Design the plate that holds an HC-SR04 range finder upright at the front of a small indoor rover, facing forward. Users fit and remove the module by hand.

- Module: 45 mm wide board with two 16 mm cans, 26 mm apart, pointing forward. A crystal on the same face lies within 12 × 18 mm about the middle. Can size and spacing vary by some tenths.
- The board rests on the plate's back and is held by a tie passed round it, beyond its ends.
- Base: a 2.5 mm foot with two mortises, 2.9 × 5.4 mm, 15 mm apart. Below it is a 2.5 mm filler with matching notches; nothing may project under the filler.
- An M3 screw comes up midway between the mortises and ends 9 mm above the foot. Its nut is 5.5 mm across flats and 2.4 mm high. Preload is 67 N.
- Top no more than 53 mm above the foot.
- Yearly need: 3,000.

The cans pass through two 17 mm openings. The 1 mm of play absorbs their scatter, and the tie does the holding, through 3 mm holes 53 mm apart, outside the 45 mm board. A 12.5 × 19 mm cut between the openings clears the crystal and runs into both.

The head is 62 × 26 mm with round ends, centred 37 mm above the foot, so the top is at 50 mm. A 20 mm wide stem carries it.

Two 5 mm tenons reach 4.6 mm down, through the foot and into the filler, and stop 0.4 mm short of its underside. They place the plate on the foot, but their 0.4 mm of play over 4.6 mm would let it lean by 5°; the screw keeps it square, by drawing its lower edge down onto the foot. A T-slot between the tenons takes the screw and traps the nut, so no thread is cut in acrylic. The nut bears on ledges 4 mm above the foot: 67 N on about 5.2 mm² is 13 MPa. The slot runs up to 11 mm, 2 mm past the screw's end.

The plate is 2.5 mm acrylic, laser-cut.

The part in CadQuery (millimetres):

```python
"""Sensor upright. Origin in the middle of the edge that stands on the foot, y up. The tenons pass the foot and end in the filler."""

import cadquery as cq

SHEET = 2.5
M3_CLOSE = 3.2
NUT_AF, NUT_H = 5.5, 2.4
CORNER_R = 0.5  # in the screw's slot
HEAD_W, HEAD_H, HEAD_Z, STEM_W = 62, 26, 37, 20
CRYSTAL_GAP, EAR_PITCH, EAR_D = (12.5, 19), 53, 3  # the ears lie beyond the module's 45 board, for a tie behind it
RANGER_CAN_D, EYE_PITCH, EYE_PLAY = 16, 26, 1  # the HC-SR04's two cans pass freely; the tie holds its board to the upright
TENON_W, TENON_PITCH, TENON_PLAY = 5, 15, 0.4
NUT_SEAT, NUT_SEAT_R, SCREW_ROOM = 4, 0.2, 11

stem = cq.Workplane("XY").box(STEM_W, HEAD_Z, SHEET, centered=(True, False, False))
tenon_l = 2 * SHEET - TENON_PLAY
tenons = (
    cq.Workplane("XY", origin=(0, -tenon_l / 2, 0))
    .rarray(TENON_PITCH, 1, 2, 1)
    .rect(TENON_W, tenon_l)
    .extrude(SHEET)
)
head = cq.Workplane("XY", origin=(0, HEAD_Z, 0)).slot2D(HEAD_W, HEAD_H).extrude(SHEET)

upright = (
    head.union(stem)
    .union(tenons)
    .workplane(origin=(0, HEAD_Z, 0))
    .copyWorkplane(cq.Workplane("XY", origin=(0, HEAD_Z, 0)))
    .rect(*CRYSTAL_GAP)
    .cutBlind(SHEET)
    .copyWorkplane(cq.Workplane("XY", origin=(0, HEAD_Z, 0)))
    .rarray(EYE_PITCH, 1, 2, 1)
    .circle((RANGER_CAN_D + EYE_PLAY) / 2)
    .cutBlind(SHEET)
    .copyWorkplane(cq.Workplane("XY", origin=(0, HEAD_Z, 0)))
    .rarray(EAR_PITCH, 1, 2, 1)
    .circle(EAR_D / 2)
    .cutBlind(SHEET)
) if False else head.union(stem).union(tenons)

# openings for the crystal, the ranger's cans and the ties
face = cq.Workplane("XY", origin=(0, HEAD_Z, 0))
upright = (
    upright.cut(face.rect(*CRYSTAL_GAP).extrude(SHEET))
    .cut(face.rarray(EYE_PITCH, 1, 2, 1).circle((RANGER_CAN_D + EYE_PLAY) / 2).extrude(SHEET))
    .cut(face.rarray(EAR_PITCH, 1, 2, 1).circle(EAR_D / 2).extrude(SHEET))
)

# T-slot for the screw and its nut, which bears on flat ledges out to its full width
screw_slot = (
    cq.Workplane("XY", origin=(0, -SHEET, 0))
    .box(M3_CLOSE, SCREW_ROOM + SHEET, SHEET, centered=(True, False, False))
    .edges("|Z")
    .fillet(CORNER_R)
)
nut_slot = (
    cq.Workplane("XY", origin=(0, NUT_SEAT, 0))
    .box(NUT_AF + TENON_PLAY, NUT_H + TENON_PLAY, SHEET, centered=(True, False, False))
    .edges("|Z")
    .fillet(NUT_SEAT_R)
)

result = upright.cut(screw_slot).cut(nut_slot)
```
